A fan motor in a household robot is screwed by its face to a plastic plate, and the rest of the can would hum freely. A soft part is wanted between the can and the socket round it.

- Can: 27.7 mm across, smooth, 32.6 mm long, standing on the plate.
- Socket: round, 12 mm deep from the plate, bore 31.4 mm at the plate and 31.7 mm at its mouth.
- The part goes into the socket first; the motor is then pushed in by hand.
- The motor turns at 13,000 rpm, which shakes it at 217 Hz, and its can runs about 25 K above the room.
- Air enters the can's far end, which must stay open.
- It must stay put without glue.
- 30,000 a year, at the lowest cost.

A plain ring does this job, so it needs no mould: I cut it from extruded tube of soft closed-cell EPDM sponge. EPDM stands the motor's warmth for years.

The ring is 31.7 mm outside, so it just enters the socket's mouth and is held by the tighter foot. Its bore is 26.5 mm, 1.2 mm smaller than the can. The free wall of 2.6 mm has only 1.85 mm of room at the foot and 2.0 mm at the mouth, so the sponge is squeezed all round and touches both parts without glue. The wall of such tube can be out by about 0.4 mm: at 2.2 mm it is still squeezed, where a nominal 2.3 mm could come at 1.9 mm and hang loose at the mouth.

In solid rubber the motor couldn't be pushed in by hand. At 60 Shore A (about 3.6 MPa) even a 2.3 mm wall, with a mean squeeze of 16%, presses with at least 0.6 MPa on 1,040 mm² of can; at a friction of 0.5 that takes some 300 N, and a hand gives about 100 N. The sponge is to press with at most 0.06 MPa at 25% squeeze. Here the mean squeeze is 26%, which lets the motor in with about 30 N. A wall that comes at 3.0 mm is squeezed by 36% and presses with about 0.1 MPa, which takes some 50 N.

At 12 mm long it fills the socket's depth and leaves the upper 20 mm of the can open to the air. How much hum it takes away has to be heard on a running fan.

CAD program (build123d, mm):

```python
"""Motor damper, cut from tube of soft closed-cell EPDM sponge."""

import math
from build123d import *

DRAFT = 0.7
FAN_MOTOR_D = 27.7
DAMPER_T, DAMPER_H, DAMPER_GRIP = 2, 12, 1.2  # the grip keeps the sponge squeezed even where its wall is 0.4 thin
UP = (Align.CENTER, Align.CENTER, Align.MIN)
CUT = Mode.SUBTRACT


def lean(height, angle=DRAFT):
    """How far a drafted face moves over that height."""
    return abs(height) * math.tan(math.radians(angle))


def post(d, foot, end, mode=Mode.ADD, draft=DRAFT):
    """A round boss or hole from height foot to height end: d across at its end, wider by the draft at its foot."""
    wide = d + 2 * lean(end - foot, draft)
    low, high = (wide, d) if end > foot else (d, wide)
    with Locations((0, 0, min(foot, end))):
        if draft:
            Cone(low / 2, high / 2, abs(end - foot), align=UP, mode=mode)
        else:
            Cylinder(d / 2, abs(end - foot), align=UP, mode=mode)


def drum(d, z0, z1, mode=Mode.ADD):
    """A plain cylinder between two heights."""
    post(d, z0, z1, mode, 0)


with BuildPart() as damper:
    drum(FAN_MOTOR_D + 2 * DAMPER_T, 0, DAMPER_H)
    drum(FAN_MOTOR_D - DAMPER_GRIP, 0, DAMPER_H, CUT)

result = damper.part
```
